Two folding blades are carried by this lower half of a drone's propeller hub. A flat cap, 4 mm thick, closes it from above. Heights are from the motor's seat.

- Motor: a 28 mm round seat with four M3 threads on a 20 mm circle. The shaft's head stands up in its middle, 14 mm across and 2 mm high. Outside the seat the motor's top lies 3 mm lower.
- Blades: pivots 30 mm either side of the axis. Each root is a round eye, 30 mm across and 6 thick, with a 0.5 mm washer on both faces.
- Pivots: shoulder screws from below, 6 mm in diameter and 16 long to the thread, with heads 10 mm across and 3 high.

At 5,600 rpm each blade pulls outward with about 2 kN, shared with the cap. Used in spray, 900 a year.

The blades pull in opposite directions, so the hub is a straight bar between their pivots. I mill it from 6061.

The bar is 82 mm long and 6 mm thick, 27 mm wide in the middle and 22 at the ends. Half of a blade's 2 kN, on the 16 mm beside the pivot hole and 5.5 mm of thickness, gives 11 MPa.

A round post in the middle, 26.4 mm across, rises to 13 mm. It holds the cap exactly 7 mm above the bar, the height of an eye with two washers, and clears the eyes by 1.8 mm. The four M3 screws pass through it in 3.4 mm holes.

Underneath, a 14 mm recess, 2.5 mm deep, takes the shaft's head. The pivot heads are 3 mm high and the space below is 3 mm, so they would touch the motor. Seats sunk by 0.5 mm give them that much clearance. The shoulder then ends 0.5 mm inside the cap, so its nut clamps the blade and not the screw.

The model, in build123d:

```python
"""Propeller hub."""

import math
from build123d import *

CLEAR = {2.5: 2.9, 3: 3.4, 4: 4.5, 5: 5.5}
SHAFT_HEAD = 14
SHAFT_HEAD_HEIGHT = 2
PROP_SCREW_R, BLADE_R, YOKE_WIDTH, YOKE_END = 10, 30, 27, 11
EYE = 6
BLADE_PIN = 6
BLADE_HEAD_D = 10.5
BLADE_HEAD_SEAT = 0.5
SHIM = 0.5
YOKE_BASE = 6
YOKE_GAP = EYE + 2 * SHIM
UP = (Align.CENTER, Align.CENTER, Align.MIN)


def spun(points, angle):
    """Points (x, y, ...) turned about the origin."""
    c, s = math.cos(math.radians(angle)), math.sin(math.radians(angle))
    return [(p[0] * c - p[1] * s, p[0] * s + p[1] * c, *p[2:]) for p in points]


def across_x(points):
    """The points, then their mirror images about the x axis in reverse."""
    return [*points, *((p[0], -p[1], *p[2:]) for p in reversed(points))]


def across_y(points):
    return [*points, *((-p[0], *p[1:]) for p in reversed(points))]


def rounded_edges(corners, closed=True):
    """Lines and tangent arcs through corners (point, radius)."""
    stations = []
    for k, (here, radius) in enumerate(corners):
        if not radius:
            stations.append((here, None, here))
            continue
        back, on = (corners[k - 1][0] - here).normalized(), (corners[(k + 1) % len(corners)][0] - here).normalized()
        half = math.radians(back.get_angle(on)) / 2
        reach = radius / math.tan(half)
        stations.append((here + back * reach, here + (back + on).normalized() * (radius / math.sin(half) - radius), here + on * reach))
    edges = []
    for k, (start, middle, end) in enumerate(stations):
        if middle is not None:
            edges.append(Edge.make_three_point_arc(start, middle, end))
        following = stations[(k + 1) % len(stations)][0]
        if (closed or k + 1 < len(stations)) and (following - end).length > 1e-6:
            edges.append(Edge.make_line(end, following))
    return edges


def outline(*corners):
    """A face through corners (x, y) or (x, y, radius)."""
    return Face(Wire(rounded_edges([(Vector(c[0], c[1]), c[2] if len(c) > 2 else 0) for c in corners])))


def on_circle(radius, angles=(45, 135, 225, 315)):
    return [spun([(radius, 0)], angle)[0] for angle in angles]


PROP_SCREWS = on_circle(PROP_SCREW_R)
BLADE_PIVOTS = [(BLADE_R, 0), (-BLADE_R, 0)]


def yoke_plan():
    with BuildSketch() as plan:
        Circle(YOKE_WIDTH / 2)
        with Locations(*BLADE_PIVOTS):
            Circle(YOKE_END)
        slope = math.degrees(math.acos((YOKE_WIDTH / 2 - YOKE_END) / BLADE_R))
        (x0, y0), (x1, y1) = on_circle(YOKE_WIDTH / 2, [slope])[0], on_circle(YOKE_END, [slope])[0]
        add(outline(*across_y(across_x([(x0, -y0), (BLADE_R + x1, -y1)]))))
    return plan.sketch


with BuildPart() as hub:
    extrude(yoke_plan(), amount=YOKE_BASE)
    Cylinder(YOKE_WIDTH / 2 - 0.3, YOKE_BASE + YOKE_GAP, align=UP)
    Cylinder(SHAFT_HEAD / 2, SHAFT_HEAD_HEIGHT + 0.5, align=UP, mode=Mode.SUBTRACT)
    with Locations(*PROP_SCREWS):
        Hole(CLEAR[3] / 2)
    with Locations(Rot(X=180)), Locations(*BLADE_PIVOTS):
        CounterBoreHole(BLADE_PIN / 2, BLADE_HEAD_D / 2, BLADE_HEAD_SEAT, YOKE_BASE)

result = hub.part
```
